Three live contacts at the top of a 690 V fuse switch need a guard that keeps fingertips off, holds the arc plates and steers arc gas toward the terminals; 30,000 a year. From the fuses' middle and the mounting plate, the contacts are 57 mm apart, 44 mm wide with their springs, 42.5 to 60.5 mm out and 60 mm high, and 6 mm blades, reaching 68 mm out, swing into them while the links' bodies sweep to 40.1 mm. Three steel plates a pole, 1.5 mm thick, 31.9 mm wide at the back, lie 63, 66.5 and 70 mm up, between 43.5 and 87 mm out; the base offers a floor from 6.5 to 9 mm up with slots 53.7 to 66.3 mm out and 78.7 to 81.8 mm each side, side walls 175 mm apart with pegs that leave 164.8 mm between them, and 2 mm partitions between poles, the terminal cover starts 91 mm out, and a seal wire must pass in front of the floors of the lid's pockets, 68.5 mm each side, 77.5 mm out and 97 mm up.

Arc heat, insulation and snap hooks together point to moulded PA6-GF30 V0. The front screen starts 40.3 mm out and is only 1.5 mm thick, because it stands between the sweeping links and the contacts.

Each pole has a chute under the 2 mm roof, open toward the terminals and closed toward the operator. Its blind grooves narrow with the mould's draft, so the tapered plates wedge as they are pushed in. A visor reaches 93 mm out, over the cover's edge, and turns the gas under the cover.

The blades enter through slots 6.8 mm wide at the bottom, with flared mouths and a collar round each, too narrow for a finger. In the front screen, though, they do not keep its tip off: that of the standard test finger, a 37° wedge with a 2 mm radius, goes 1.4 + (3.6 - 1.9) / tan 18.5° = 6.5 mm into a slot 7.2 mm wide. Jaws that start 42.5 mm out stand under 2 mm behind the screen's face and can be touched with the lid open, and the sweeping links leave the screen no room to stand further forward. The contacts' designer is therefore asked to cut the jaws back, from 30 mm up, to start at least 48 mm out, 5.5 mm further. They then stand 48 - 40.8 = 7.2 mm behind the face, and the tip stops 0.7 mm short of them; only with jaws so cut does this shroud keep fingertips off. The springs' legs can stay, as they are over 5 mm to each side of the slots' middle, where the tip does not reach. The 12.5 mm of grip that this leaves must pass the temperature-rise test at 250 A.

Slit arms at the sides hook through the base's floor with 0.6 mm barbs. Two eyes with 3.5 mm holes, 100.5 mm up, stand in the lid's pockets and take the seal wire.

CAD program (build123d, mm):

```python
"""Upper shroud."""

from math import copysign, radians, tan
from build123d import *

HALF = 91
FRONT = 110.5
WALL, THIN, ROUND, DRAFT, SHUT_OFF = 2.5, 2, 1, 0.5, 3
PLAY = 0.3
SEAM = 0.2
BARB = 0.6
LEAN = tan(radians(DRAFT))
PITCH = 57
POLES, BETWEEN = (-PITCH, 0, PITCH), (-PITCH / 2, PITCH / 2)
BLADE_Z = (40, 60)
LUG_Y = (31, 34)
JAW_Y = (40, 58)
SWING = 2.5  # the upper contacts and their screen stand so much further out, as the longest link swings past them
ARC_T = 1.5
ARC_ZS = (63, 66.5, 70)
ARC_SHOULDER = 51.5
CHUTE_W, CHUTE_Z, DUCT_W, DUCT_END, ARC_GROOVE = 35.5, 61.3, 28, 40.5 + SWING, (31.8, 2.2)
COLLAR_W, COLLAR_Y, COLLAR_TOP, VISOR_END = 14, (48, 75), 82, 93
SHELF_Y = 91
FLOOR = (6.5, 9)
PRY_W = 7
SHROUD_X, SHROUD_Y, SHROUD_TOP, APRON_Z, APRON_NOTCH = 81.7, (37.8, 86), 74.3, 56, 5.5
BLADE_SLOT_W = 6.8
UPPER_SLOT_END = 72
FUNNEL = 1.4
SCREEN_T = 1.5
HOOK_Y, HOOK_L, HOOK_ROOT, HOOK_SLIT = (54, 66), 3, 32, 4.5
EYE_X, EYE_Y, EYE_Z, EYE_D, EYE_HOLE = 68.5, 77.5, 100.5, 7.5, 3.5
CUT = Mode.SUBTRACT
JAW_MID = sum(JAW_Y) / 2


def about(width, middle=0):
    return middle - width / 2, middle + width / 2


def wider(span, by):
    return span[0] - by, span[1] + by


def both_sides(half):
    return [(-x, z) for x, z in reversed(half)] + half


def patch(us, vs, at=(0,), mode=Mode.ADD):
    """A rectangle over two spans, repeated at each offset."""
    with Locations([(u + sum(us) / 2, sum(vs) / 2) for u in at]):
        Rectangle(abs(us[1] - us[0]), abs(vs[1] - vs[0]), mode=mode)


def drafted(outline, depth, mode=Mode.ADD, angle=DRAFT, radius=0):
    """Extrudes a sketch with sides that lean in; a radius rounds all edges but the sketch's own."""
    plane, solids = outline.workplanes[0], []
    for face in outline.sketch.faces():
        solid = Solid.extrude(face, plane.z_dir * depth)
        solid = solid.draft([f for f in solid.faces() if abs(f.normal_at().dot(plane.z_dir)) < 0.5], plane, copysign(angle, depth))
        edges = [e for e in solid.edges() if abs(plane.to_local_coords(e.center()).Z) > 0.1]
        solids.append(solid.fillet(radius, edges) if radius else solid)
    add(solids, mode=mode)


def pad(xs, ys, zs, at=(0,), mode=Mode.ADD, **form):
    """A rectangle at the first Z, extruded with draft to the second."""
    with BuildSketch(Plane.XY.offset(zs[0])) as plan:
        patch(xs, ys, at)
    drafted(plan, zs[1] - zs[0], mode, **form)


def pad_along(xs, ys, zs, at=(0,), **form):
    """A rectangle at the first Y, extruded with draft to the second."""
    with BuildSketch(Plane.XZ.offset(-ys[0])) as section:
        patch(xs, zs, at)
    drafted(section, ys[0] - ys[1], **form)


def across(corners, xs, mode=Mode.ADD):
    """A polygon in Y and Z, extruded over a span of X."""
    with BuildSketch(Plane.YZ.offset(xs[0])) as side:
        Polygon(*corners, align=None)
    return extrude(side.sketch, xs[1] - xs[0], dir=(1, 0, 0), mode=mode)


def along(corners, ys, mode=Mode.ADD):
    """A polygon in X and Z, extruded over a span of Y."""
    with BuildSketch(Plane.XZ.offset(-ys[0])) as section:
        Polygon(*corners, align=None)
    return extrude(section.sketch, ys[1] - ys[0], dir=(0, 1, 0), mode=mode)


def sharp_edges(piece, zs=(0, FRONT), inside=True):
    """The sharp inside or outside edges that a piece has so far, within a span of Z."""
    sides = {}
    for face in piece.faces():
        for edge in face.edges().filter_by_position(Axis.Z, *zs):
            sides.setdefault(edge, []).append(face.normal_at(edge @ 0.5))
    way = -1 if inside else 1
    return [edge for edge, normals in sides.items() if way * normals[0].cross(normals[-1]).dot(edge % 0.5) > 0.5]


def symmetric(*planes):
    """Keeps what lies on the positive side of each plane, and mirrors it."""
    for plane in planes:
        split(bisect_by=plane)
        mirror(about=plane)


def shroud_body(bevel, wall=0):
    """The shroud's outside or, with a wall, its inside. Its thin screen stands between the jaws and an NH1 link, 75 long at most."""
    screen = SHROUD_Y[0] + (0 if bevel else SWING) + min(wall, SCREEN_T)
    with BuildPart() as body:
        pad(about(2 * (SHROUD_X - wall)), (screen, SHROUD_Y[1] - wall), (FLOOR[0] - SEAM, SHROUD_TOP - wall))
        if bevel:
            across([(screen, BLADE_Z[1] - 1), (screen + bevel, SHROUD_TOP), (screen, SHROUD_TOP)], (-HALF, HALF), CUT)
        elif wall:  # the upper shroud has the arc chutes under its roof
            pad(about(CHUTE_W), SHROUD_Y, (SHROUD_TOP - wall, CHUTE_Z), POLES, CUT)
        fillet(sharp_edges(body, (FLOOR[1], FRONT), inside=False), ROUND)
    return body.part


def blade_slots(end, top):
    """Too narrow for a finger; its tip goes 6.5 into the screen's, so the jaws are to start at 48. Their funnels lead the blades in."""
    floor = BLADE_Z[0] - 2
    width = BLADE_SLOT_W + 2 * (top - floor) * LEAN
    with BuildPart() as slots:
        pad(about(width), (LUG_Y[1], end), (top, floor), POLES)
        pad(about(width + 2 * FUNNEL), wider((LUG_Y[1], end), FUNNEL), (top, top - THIN), POLES, angle=45)
    return slots.part


def shroud_openings():
    """The open side toward the terminals, the notches in its apron, and the slits beside the hooks; all lean for the mould's shut-offs."""
    catch = FLOOR[0] - SEAM
    with BuildPart() as openings:
        pad(about(2 * (SHROUD_X - 2 * THIN)), (JAW_MID, SHELF_Y), (catch, APRON_Z), angle=SHUT_OFF)
        pad(about(APRON_NOTCH), about(THIN + 2 * WALL, SHROUD_Y[1] - THIN), (APRON_Z, SHROUD_TOP - THIN), BETWEEN, angle=SHUT_OFF)
        for ys in ((HOOK_Y[0] - HOOK_SLIT, HOOK_Y[0]), (HOOK_Y[1], HOOK_Y[1] + HOOK_SLIT)):
            pad(about(2 * HOOK_SLIT), ys, (catch, HOOK_ROOT), (-SHROUD_X, SHROUD_X), angle=SHUT_OFF)
    return openings.part


def contact_shroud(bevel):
    catch = FLOOR[0] - SEAM
    with BuildPart() as shroud:
        add(shroud_body(bevel))
        add(shroud_body(bevel, THIN), mode=CUT)
        add(shroud_openings(), mode=CUT)
        # Notches in the screen for the partitions
        pad(about(2 * THIN + 2 * PLAY), (SHROUD_Y[0] - 1, JAW_MID), (catch, SHROUD_TOP - THIN), BETWEEN, CUT)
        # The rim stands on the floor; a slit arm on each side hooks through it
        for ys in ((0, HOOK_Y[0] - 1), (HOOK_Y[1] + 1, SHELF_Y)):
            pad((-HALF, HALF), ys, (catch, FLOOR[1]), mode=CUT)
        along([(SHROUD_X - THIN, catch), (SHROUD_X - THIN + SEAM, catch - HOOK_L), (SHROUD_X - BARB, catch - HOOK_L),
               (SHROUD_X + BARB, catch - 0.5), (SHROUD_X + BARB, catch)], HOOK_Y)
        symmetric(Plane.YZ)
    return shroud.part


ceiling = SHROUD_TOP - THIN
with BuildPart() as shroud:
    add(contact_shroud(0))
    # Each arc chute is shut toward the operator: a duct with blind grooves for the plates, and a collar round the blade
    pad_along(about(DUCT_W), (SHROUD_Y[1], DUCT_END), (CHUTE_Z - 1, ceiling), POLES, mode=CUT)
    for z in ARC_ZS:
        pad_along(about(ARC_GROOVE[0]), (SHROUD_Y[1], ARC_SHOULDER - 0.5), about(ARC_GROOVE[1], z + ARC_T / 2), POLES, mode=CUT)
    pad(about(COLLAR_W), COLLAR_Y, (SHROUD_TOP, COLLAR_TOP), POLES)
    fillet(sharp_edges(shroud, about(1, SHROUD_TOP)), ROUND)
    add(blade_slots(UPPER_SLOT_END, COLLAR_TOP), mode=CUT)
    # The visor covers the ducts' mouths and leads the gas under the terminal cover
    pad_along(about(2 * (SHROUD_X - THIN)), (SHROUD_Y[1] - THIN, VISOR_END), (ceiling, SHROUD_TOP))
    pad(about(PRY_W), (SHELF_Y - WALL, VISOR_END + 1), (SHROUD_TOP, ceiling), BETWEEN, CUT)
    # Seal eye
    with BuildPart():
        with BuildSketch(Plane.YZ.offset(EYE_X)):
            Polygon(*[(EYE_Y + y, z) for y, z in both_sides([(EYE_D / 2 + PLAY, SHROUD_TOP - 1), (EYE_D / 2, EYE_Z)])], align=None)
            with Locations((EYE_Y, EYE_Z)):
                Circle(EYE_D / 2)
                Circle(EYE_HOLE / 2, mode=CUT)
        extrude(amount=WALL, both=True)
        pad(about(WALL + PLAY, EYE_X), (0, SHELF_Y), (SHROUD_TOP - 1, FRONT), mode=Mode.INTERSECT)
    symmetric(Plane.YZ)

result = shroud.part
```
